At the front end of a motor's stator pack, twelve coils turn from slot to slot. This part keeps their wire off the steel and out of the rotor's way. 20,000 a year.

Datum: the pack's end face and axis. The pack has a 46 mm bore, twelve teeth 5.8 mm wide, and slots from 24.6 to 33.6 mm radius with 2.2 mm openings. Three 2 mm holes lie behind teeth on a 34.8 mm radius. Liners 0.25 mm thick line the slots and stand 1 mm out of the pack.

Each coil is 60 turns of 0.6 mm enamelled wire, wound under tension by a needle that passes the slot openings. Its bundle lies between 25 and 32.4 mm radius. Over the tooth it grows from 2.6 mm thick near the bore to 4.6 at the outside.

The housing's bore is 75 mm, and a bearing boss stands 10 mm in front of the pack. The winding may reach 125 °C and is later potted in epoxy.

Thin walls, good insulation and 125 °C point to PPS-GF40, injection moulded. The mould parts at the face that lies on the steel, and the outer wall and cheeks narrow away from it.

A 1 mm plate repeats the pack's teeth. On each tooth stands a saddle 2.7 mm high with 1.5 mm edge radii, so the 0.6 mm wire turns without a sharp bend. The thickest bundle then reaches 7.3 mm. The outer wall is 8.5 mm high and holds it in; it also leaves 1.5 mm before the bearing boss.

Toward the bore, cheeks 7.5 mm high stop the coil, which is 5.3 mm high there. They start at 23.3 mm radius, 0.3 outside the bore. Gaps of about 2.5 mm between them line up with the slot openings and let the needle through.

The saddles start at 24 mm radius, inside the cheeks, and run into the outer wall. If they started at 24.8, 0.2 clear of the cheeks, the mould would need a steel fin about 0.2 mm thick and up to 1.7 deep between the two, which would soon break.

Three 1.9 mm pegs, 2.5 long, hold the part in place until the coils trap it.

CAD program (CadQuery, mm):

```python
"""Front insulator."""

import math
import cadquery as cq

TEETH = 12
TOOTH_W, SLOT_OPENING = 5.8, 2.2
SLOT_IN, SLOT_OUT, SLOT_R = 24.6, 33.6, 0.75
PEG_CIRCLE_R = 34.8
PEG_D = 1.9
PEG_L = 2.5
PEGS = 3
INSULATOR_D, INSULATOR_T, INSULATOR_WALL, INSULATOR_H = 72, 1, 1.8, 8.5
CHEEK_R, CHEEK_T, CHEEK_H = 23.3, 1.3, 7.5
SADDLE_H, SADDLE_R = 2.7, 1.5
SADDLE_IN = 24  # inside the cheeks, so that no slit is left between them
COVER_DRAFT = 0.6


def slope(angle, height):
    return height * math.tan(math.radians(angle))


def ring(*points):
    """A closed outline of (radius, z) points, turned about the z axis."""
    return cq.Workplane("XZ").polyline(points).close().revolve(360, (0, 0, 0), (0, 1, 0))


def around(part, start=0):
    """One copy of the part per tooth, the first at the start angle."""
    copies = [part.rotate((0, 0, 0), (0, 0, 1), start + i * 360 / TEETH).val() for i in range(TEETH)]
    return cq.Workplane(obj=cq.Compound.makeCompound(copies))


def slot_half_width(u):
    """Half the width of a slot at u from the axis."""
    a = math.pi / TEETH
    return (u * math.sin(a) - TOOTH_W / 2) / math.cos(a)


def slot_corners():
    near, far = SLOT_IN, SLOT_OUT
    return [(near, -slot_half_width(near)), (far, -slot_half_width(far)), (far, slot_half_width(far)), (near, slot_half_width(near))]


def stator_plate(outside, bore, thickness):
    slot = cq.Workplane("XY").polyline(slot_corners()).close().extrude(thickness).edges("|Z").fillet(SLOT_R)
    opening = cq.Workplane("XY").center(SLOT_IN, 0).rect(6, SLOT_OPENING).extrude(thickness)
    return (
        cq.Workplane("XY")
        .circle(outside / 2)
        .circle(bore / 2)
        .extrude(thickness)
        .cut(around(slot, 180 / TEETH))
        .cut(around(opening, 180 / TEETH))
    )


def tooth_saddle():
    """The rounded bed on which the wire turns from one slot into the next."""
    return (
        cq.Workplane("YZ", origin=(SADDLE_IN, 0, 0))
        .center(0, SADDLE_H / 2)
        .rect(TOOTH_W - 0.2, SADDLE_H)
        .extrude(INSULATOR_D / 2 - 1.2 - SADDLE_IN)  # ends within the outer wall
        .edges("|X and >Z")
        .fillet(SADDLE_R)
    )


rim, lean = INSULATOR_D / 2, slope(COVER_DRAFT, INSULATOR_H)

# outer wall, and the cheeks that keep the coils out of the bore
wall = ring((rim - INSULATOR_WALL, 0), (rim, 0), (rim - lean, INSULATOR_H), (rim - INSULATOR_WALL + lean, INSULATOR_H))
cheeks = ring((CHEEK_R, 0), (CHEEK_R + CHEEK_T, 0), (CHEEK_R + CHEEK_T - lean, CHEEK_H), (CHEEK_R + lean, CHEEK_H))

# drafted gaps between the cheeks, narrowing downwards
gap = SLOT_OPENING / 2 + 0.2
cheek_gap = (
    cq.Workplane("YZ", origin=(CHEEK_R - 1, 0, 0))
    .polyline([(-gap + lean, 0), (gap - lean, 0), (gap, INSULATOR_H), (-gap, INSULATOR_H)])
    .close()
    .extrude(4)
)
cheeks = cheeks.cut(around(cheek_gap, 180 / TEETH))

peg = cq.Solid.makeCone(PEG_D / 2 - 0.1, PEG_D / 2, PEG_L)
pegs = (
    cq.Workplane("XY", origin=(0, 0, -PEG_L))
    .polarArray(PEG_CIRCLE_R, 0, 360, PEGS)
    .eachpoint(lambda loc: peg.moved(loc), True)
)

result = (
    stator_plate(INSULATOR_D - INSULATOR_WALL, 2 * CHEEK_R + 0.4, INSULATOR_T)
    .union(wall)
    .union(cheeks)
    .union(around(tooth_saddle()))
    .union(pegs)
)
```
